This is the pressure shell of a DN150 gate valve for water, oil and steam at 16 bar, tested at 24 bar; 3,000 are needed a year. From the bore's centre, with x along the pipe and z up, it meets PN16 pipe flanges at x = ±140 (eight M20 on a 240 mm circle, raised face 212 mm) and a bonnet whose underside lies at z = 190, with a spigot 99.6 x 213.6 mm reaching down to z = 186 onto a 2 mm gasket. Ten M14 bolts stand at x = ±60, y = ±31.5 and ±94.5, and at x = 0, y = ±118. Two seat rings, 153.9 mm outside, 140 mm inside and 11 mm thick, have sealing faces that cross the axis at x = ±19 and lean 4° outward going up. A 155 mm wedge rises 155 mm between them; its side ears span 156 mm, with grooves 13 mm wide and 139 mm between floors, and the body must guide them under 25 kN along the pipe.

The shape is hollow, flanged and needed in thousands, so it is sand cast in steel round one core, then turned, milled and drilled. The chamber is flat, because the wedge is wide but thin; that keeps the bonnet joint small. Its walls are 8 mm or more as cast, and thicken inward under the top flange. Above the bore it is 162 mm wide inside, 3 mm clear of each ear.

Two cast ribs, 10 mm wide, run in the grooves with 1.5 mm a side, and taper at the top to lead the wedge in. The rings sit in 154 mm pockets, 4.5 mm deep and square to the leaning faces, with a bevel on the port for the seal weld. The bore is 140 mm and widens to 150 mm only within the flanges, which keeps metal in the slim necks. A recess 100 x 214 mm and 4 mm deep shuts in the gasket and centres the spigot. Pierced webs brace the end flanges.

The part in build123d (millimetres):

```python
"""Body."""

import math
from build123d import *

LENGTH, FLANGE_D, FLANGE_T = 280, 280, 20  # 23 with the raised face; EN 1092-1 asks 22
FLANGE_RIDGE = 2.5  # the draft of the cast back adds so much at top and bottom
FACE_D, FACE_H = 212, 3
SCORES, SCORE_DEPTH = (168, 182, 196), 0.5  # rings that grip the gasket
PCD, PIPE_HOLE, PIPE_HOLES = 240, 22, 8
PORT_D, PORT_FLARE = 150, 15
SEAT_D = 140  # the slim necks leave no wall round 150, so the bore widens only within the flanges
AXIS = FLANGE_D / 2
FRONT = LENGTH / 2 - FACE_H
BACK = FRONT - FLANGE_T - FLANGE_RIDGE
DRAFT = 1
WALL, INNER_EDGE = 8, 10
MOUTH_X, MOUTH_Z = 30, (125, 155)  # the flat walls thicken inward under the bonnet flange
NECK_D, NECK_END_D, NECK_BLEND, FLANGE_BLEND, BLEND = 152, 163, 7, 12, 4
CHAMBER_X, CHAMBER_Y, CHAMBER_EDGE = 42, 89, 14
BELLY_R, BELLY_X, BELLY_LEAN, KNEE_Z = 94, 36.5, 3.5, 102
SUNK = 0.4  # blends start so far under the faces that they run out on
PAD_W, PAD_Y = 41, 93.5
WEB_T, WEB_TOP, WEB_KNEE, WEB_HOLE, WEB_HOLE_AT = 10, 129, 80, 34, (60, 95)
TOP, TOP_T = 188, 17
COLLAR_X, COLLAR_Y, COLLAR_T = 45, 102, 4.5  # left as cast inside the milled seat of the bolt heads
RIB_W, RIB_Y, RIB_Z, RIB_TIP, RIB_TAPER = 10, 71, (-40, 180), 4, 12  # guide ribs, tapered at the top to lead the wedge in
OVAL_X, OVAL_Y, OVAL_SIDE, OVAL_CORNER = 77, 133, 106, 22
BOLT_HOLE = 15.5
BOLT_X, BOLT_PITCH, BOLT_END_Y = 60, 63, 118
BOLTS = [(x, (k - 1.5) * BOLT_PITCH) for x in (-BOLT_X, BOLT_X) for k in range(4)] + [(0, -BOLT_END_Y), (0, BOLT_END_Y)]
RECESS = (100, 214)
RECESS_R = 25
RECESS_DEPTH = 4
LEAN = 4  # of each face
SEAT_X = 19
RING_T = 11
POCKET_D = 154
POCKET_DEPTH = 4.5
WELD = 2  # bevel on ring and port for the seal weld
UP, DOWN = (Align.CENTER, Align.CENTER, Align.MIN), (Align.CENTER, Align.CENTER, Align.MAX)


def slope(angle):
    return math.tan(math.radians(angle))


def seat_plane(side, out=0):
    """The sealing face on that side (1 or -1), or a plane so far outside it; its z points to the port."""
    return Plane((side * SEAT_X, 0, 0), (0, 1, 0), (side, 0, -slope(LEAN))).offset(out)


def turned(points, axis=Axis.Z):
    """A solid of revolution from its half section, given as (x, z)."""
    with BuildPart() as solid:
        with BuildSketch(Plane.XZ):
            Polygon(*points, align=None)
        revolve(axis=axis)
    return solid.part


def oval(inset=0):
    """Outline of the bonnet joint."""
    corner = (OVAL_X - OVAL_SIDE * slope(DRAFT), OVAL_SIDE)
    with BuildSketch() as outline:
        with BuildLine():
            Polyline((-OVAL_X, 0), (-corner[0], corner[1]))
            ThreePointArc((-corner[0], corner[1]), (0, OVAL_Y), corner)
            Polyline(corner, (OVAL_X, 0))
            mirror(about=Plane.XZ)
        make_face()
        fillet([v for v in outline.vertices() if abs(v.Y) > 1], OVAL_CORNER)
        if inset:
            offset(amount=-inset, kind=Kind.INTERSECTION)
    return outline.sketch


def recess(inset=0):
    """Outline of the recess in the bonnet joint."""
    with BuildSketch() as outline:
        RectangleRounded(*(size - 2 * inset for size in RECESS), RECESS_R - inset)
    return outline.sketch


def near(edges, test):
    """The edges whose two ends and middle all pass the test."""
    return [e for e in edges if all(test(*(e @ t)) for t in (0, 0.5, 1))]


def chamber(wall=0):
    """The flat case that the wedge moves in, which closes in below its knee; less a wall, the room inside it."""
    x, y, r, low, high = CHAMBER_X - wall, CHAMBER_Y - wall, BELLY_R - wall, -BELLY_R - 5, TOP + 5
    seat, waist = SEAT_X + RING_T - POCKET_DEPTH, math.sqrt(r * r - y * y)
    inside = [(seat + low * slope(LEAN), low), (seat + r * slope(LEAN), r), (x, KNEE_Z), (x, MOUTH_Z[0]), (MOUTH_X, MOUTH_Z[1])]
    side = inside if wall else [(BELLY_X + low * slope(BELLY_LEAN), low), (x, (x - BELLY_X) / slope(BELLY_LEAN))]
    with BuildPart() as case:
        with BuildSketch(Plane.XZ):
            with BuildLine():
                FilletPolyline(*side, (side[-1][0], high + 1), radius=20 if wall else 200)
                Polyline((side[-1][0], high + 1), (0, high + 1), (0, low), side[0])
            make_face()
            mirror(about=Plane.YZ)
        extrude(amount=BELLY_R + WALL)
        draft([f for f in case.faces() if abs(f.normal_at().X) > 0.5], Plane.XZ, DRAFT)
        mirror(about=Plane.XZ)
        with BuildSketch(Plane.YZ) as end_view:
            with BuildLine():
                ThreePointArc((-y, waist), (0, -r), (y, waist))
                Polyline((y, waist), (y, high), (-y, high), (-y, waist))
            make_face()
            fillet(end_view.vertices().group_by(Axis.Y)[0], 60)
        extrude(amount=x + 5, both=True, mode=Mode.INTERSECT)
        fillet([e for e in case.edges() if abs(e.center().Y) > 1 and (e @ 0).X * (e @ 1).X > 0 and abs((e @ 0).Z - (e @ 1).Z) > 0.5], INNER_EDGE if wall else CHAMBER_EDGE)
    return case.part


def throat():
    """The blend between the chamber and the neck along +x."""
    x = BELLY_X + NECK_BLEND - SUNK
    r = NECK_D / 2 + (NECK_END_D - NECK_D) / 2 * x / BACK - SUNK
    with BuildPart() as part:
        with BuildSketch(Plane.XZ):
            Polygon((0, 0), (r, 0), (r + NECK_BLEND - 1.5, -NECK_BLEND), (r, -2 * NECK_BLEND), (0, -2 * NECK_BLEND), align=None)
            with Locations((r + NECK_BLEND, 0)):
                Circle(NECK_BLEND, mode=Mode.SUBTRACT)
        ring = revolve(axis=Axis.Z, mode=Mode.PRIVATE)
        add(Plane((x, 0, 0), (slope(DRAFT), -1, 0), (1, slope(DRAFT), -slope(BELLY_LEAN))) * ring)
        split(bisect_by=Plane.XZ, keep=Keep.BOTTOM)
        mirror(about=Plane.XZ)
    return part.part


def roof(plane, ridge):
    """All that lies behind two faces which fall away from the plane by the draft, each side of the line ridge."""
    side = Plane(plane.origin, plane.z_dir.cross(Vector(ridge)), ridge)
    with BuildPart() as part:
        with BuildSketch(side):
            tip = side.to_local_coords(plane.origin + plane.z_dir).Y
            Polygon((0, 0), (200, -tip * 200 * slope(DRAFT)), (200, -tip * 400), (-200, -tip * 400), (-200, -tip * 200 * slope(DRAFT)), align=None)
        extrude(amount=400, both=True)
    return part.part


def flange_face():
    """The turned profile of an end flange as (x, radius), from the port to the rim."""
    face = LENGTH / 2
    scores = [p for d in SCORES for p in ((face, d / 2 - SCORE_DEPTH), (face - SCORE_DEPTH, d / 2), (face, d / 2 + SCORE_DEPTH))]
    return [*scores, (face, FACE_D / 2), (FRONT, FACE_D / 2 + FACE_H), (FRONT, AXIS)]


def neck():
    """One neck along +x, with its end flange, whose back is left as cast."""
    with BuildPart() as part:
        add(turned([(BACK - 1, 0), (LENGTH / 2, 0), *flange_face(), (BACK - 1, AXIS)], Axis.X))
        add(roof(Plane((BACK, 0, 0), z_dir=(-1, 0, 0)), (0, 0, 1)), mode=Mode.INTERSECT)
        add(turned([(0, 0), (0, NECK_D / 2), (BACK + 5, NECK_END_D / 2), (BACK + 5, 0)], Axis.X), rotation=(-90, 0, 0))
        fillet(near(part.edges(), lambda x, y, z: BACK - 1 < x < BACK + 5 and math.hypot(y, z) < NECK_END_D / 2), FLANGE_BLEND)
    return part.part


def web():
    """The pierced web that braces an end flange, with its blends into neck and flange."""
    (x, z), under = WEB_HOLE_AT, TOP - TOP_T
    with BuildPart() as part:
        with BuildSketch(Plane.XZ) as outline:
            Polygon((BELLY_X, 60), (BACK + 5, 60), (BACK + 5, WEB_TOP), (WEB_KNEE, WEB_TOP), (BELLY_X, under), align=None)
            fillet([v for v in outline.vertices() if v.X == WEB_KNEE], 15)
        extrude(amount=WEB_T / 2, both=True, taper=10)
        add(Pos(SUNK, 0, -SUNK) * neck())
        fillet(near(part.edges(), lambda x, y, z: abs(abs(y) - WEB_T / 2) < 0.01 and x > BELLY_X and (x > BACK or z < 90)), BLEND + 1)
        with BuildSketch(Plane.XZ):
            Polygon((x, 60), (BACK + 3, 60), (BACK + 3, under), (0, under), (0, z), (x, z), align=None)
            with Locations(WEB_HOLE_AT):
                Circle(WEB_HOLE / 2, mode=Mode.SUBTRACT)
        extrude(amount=1.5 * WEB_T, both=True, taper=3, mode=Mode.INTERSECT)
    return part.part


def body_outside():
    """The outside of the body, with its stock under the top flange."""
    under = TOP - TOP_T - COLLAR_T
    with BuildPart() as body:
        extrude(Pos(0, 0, TOP) * oval(), -2 * TOP_T)
        add(roof(Plane((0, 0, under), z_dir=(0, 0, -1)), (1, 0, 0)), mode=Mode.INTERSECT)
        add(chamber())
        split(bisect_by=Plane.XY.offset(TOP), keep=Keep.BOTTOM)
        fillet(near(body.edges(), lambda x, y, z: under - 1 < z < under + 3 and CHAMBER_X - 3 < abs(x) < CHAMBER_X + 1 and abs(y) < BELLY_R), BLEND)
        with PolarLocations(0, 2):
            add(neck())
            add(throat())
            add(web())
        with BuildSketch() as pads:
            Polygon((0, 0), (PAD_W / 2 + 6, 0), (PAD_W / 2 + 6, PAD_Y - 6), (PAD_W / 2 - 1, PAD_Y), (0, PAD_Y), align=None)
            fillet(pads.vertices().group_by(Axis.Y)[-1].sort_by(Axis.X)[-1], 4)
            mirror(about=Plane.YZ)
            mirror(about=Plane.XZ)
        extrude(amount=TOP - TOP_T + 1)
    return body.part


def ribs():
    """The two guide ribs, with their feet in the chamber's walls."""
    low, high = RIB_Z
    with BuildPart() as part:
        with BuildSketch(Plane.XY.offset(low)) as outline:
            Polygon((0, RIB_Y), (RIB_W / 2, RIB_Y), (RIB_W / 2, RIB_Y + 9), (RIB_W / 2 + 12, RIB_Y + 18), (0, RIB_Y + 18), align=None)
            fillet([v for v in outline.vertices() if v.X == RIB_W / 2], 1.5)
            mirror(about=Plane.YZ)
            mirror(about=Plane.XZ)
        extrude(amount=high - low)
        with BuildSketch(Plane.XZ):
            Polygon((0, low), (RIB_TIP / 2 + (high - low) * slope(RIB_TAPER), low), (RIB_TIP / 2, high), (0, high), align=None)
            mirror(about=Plane.YZ)
        extrude(amount=BELLY_R, both=True, mode=Mode.INTERSECT)
    return part.part


def body_room():
    """Chamber and ports as cast, with the two guide ribs standing in."""
    face, flare = LENGTH / 2, LENGTH / 2 - PORT_FLARE
    with BuildPart() as room:
        add(chamber(WALL))
        add(turned([(-face, 0), (-face, PORT_D / 2), (-flare, SEAT_D / 2), (flare, SEAT_D / 2), (face, PORT_D / 2), (face, 0)], Axis.X))
        add(ribs(), mode=Mode.SUBTRACT)
    return room.part


with BuildPart() as body:
    add(body_outside())
    add(body_room(), mode=Mode.SUBTRACT)
    with BuildSketch(Plane.XY.offset(TOP - TOP_T)):
        Rectangle(2 * OVAL_X + 1, 2 * OVAL_Y + 1)
        Rectangle(2 * COLLAR_X, 2 * COLLAR_Y, mode=Mode.SUBTRACT)
    extrude(amount=-COLLAR_T - 1, mode=Mode.SUBTRACT)
    extrude(Pos(0, 0, TOP) * recess(), -RECESS_DEPTH, mode=Mode.SUBTRACT)
    for side in (1, -1):
        with Locations(seat_plane(side, RING_T)):
            Cylinder(POCKET_D / 2, POCKET_DEPTH + 3, align=DOWN, mode=Mode.SUBTRACT)
            Cone(SEAT_D / 2 + WELD, SEAT_D / 2 - WELD, 2 * WELD, align=UP, mode=Mode.SUBTRACT)
        with Locations(Plane.YZ.offset(side * (FRONT - FLANGE_T / 2))):
            with PolarLocations(PCD / 2, PIPE_HOLES, 180 / PIPE_HOLES):
                Cylinder(PIPE_HOLE / 2, FLANGE_T + 2 * FACE_H, mode=Mode.SUBTRACT)
    with Locations(*[(x, y, TOP) for x, y in BOLTS]):
        Hole(BOLT_HOLE / 2, TOP_T)

result = body.part
```
